Inside an electric cylinder an aluminium carrier slides in a honed aluminium bore of 75 mm. Metal must not touch metal, so we need the bearing surface between them. The carrier offers a seat 69 mm across. At its lower end is a shoulder 73 mm across; 20.2 mm above that, two keys stand out of the seat and hold the piece in place.

The side load is about 300 N, from the leg's own weight and jolts. Sliding speed is up to 171 mm/s, back and forth all day. The bore sees some screw grease, and may warm up by 40 °C over the workshop. The carrier must neither rattle nor seize. It should go on by hand from the carrier's upper end before the keys are fitted. Make 240 a year.

Low load, steady sliding and an aluminium bore point to acetal, which runs well with little grease. Over the ring's 20 mm length the pressure is only 300 / (75 × 20) = 0.2 MPa.

Heat is the real problem, because acetal grows several times more than aluminium. A closed ring 40 °C warmer would lengthen by about 1 mm round its circumference and grip the bore. A 3 mm slit takes that growth. What is left is the growth of the 3 mm wall, about 0.01 mm, against 0.04 mm of clearance a side.

The outside is 74.92 mm and the inside 69 mm, to sit on the carrier. The 20 mm length fills the space between shoulder and keys with 0.2 mm to spare, so it needs no fixing. The edges have 0.5 mm chamfers to ride over grease. Turning from tube and then slitting holds the fit without a mould.

The model, in build123d:

```python
"""Guide ring."""

from build123d import *

LEAD_IN = 0.5  # chamfer of the ring's edges
SLIDE_PLAY = 0.08  # between the ring and the bore, on the diameter
BARREL_BORE = 75  # honed: it guides the carrier
CARRIER_D = 69
GUIDE_L, GUIDE_SLIT = 20, 3  # slit, so that it can grow when warm
UP = (Align.CENTER, Align.CENTER, Align.MIN)


def at_height(points, z):
    return [(x, y, z) for x, y in points]


def bore(d, z0, z1, places=((0, 0),)):
    """A flat-bottomed bore between two heights, in the part being built."""
    with Locations(*at_height(places, z0)):
        Cylinder(d / 2, z1 - z0, align=UP, mode=Mode.SUBTRACT)


def boss(d, z0, z1):
    """A round step between two heights, on the part being built."""
    with Locations((0, 0, z0)):
        Cylinder(d / 2, z1 - z0, align=UP)


with BuildPart() as ring:
    boss(BARREL_BORE - SLIDE_PLAY, 0, GUIDE_L)
    bore(CARRIER_D, 0, GUIDE_L)
    chamfer(ring.edges().filter_by(GeomType.CIRCLE), LEAD_IN)
    Box(BARREL_BORE, GUIDE_SLIT, GUIDE_L, align=(Align.MIN, Align.CENTER, Align.MIN), mode=Mode.SUBTRACT)

result = ring.part
```
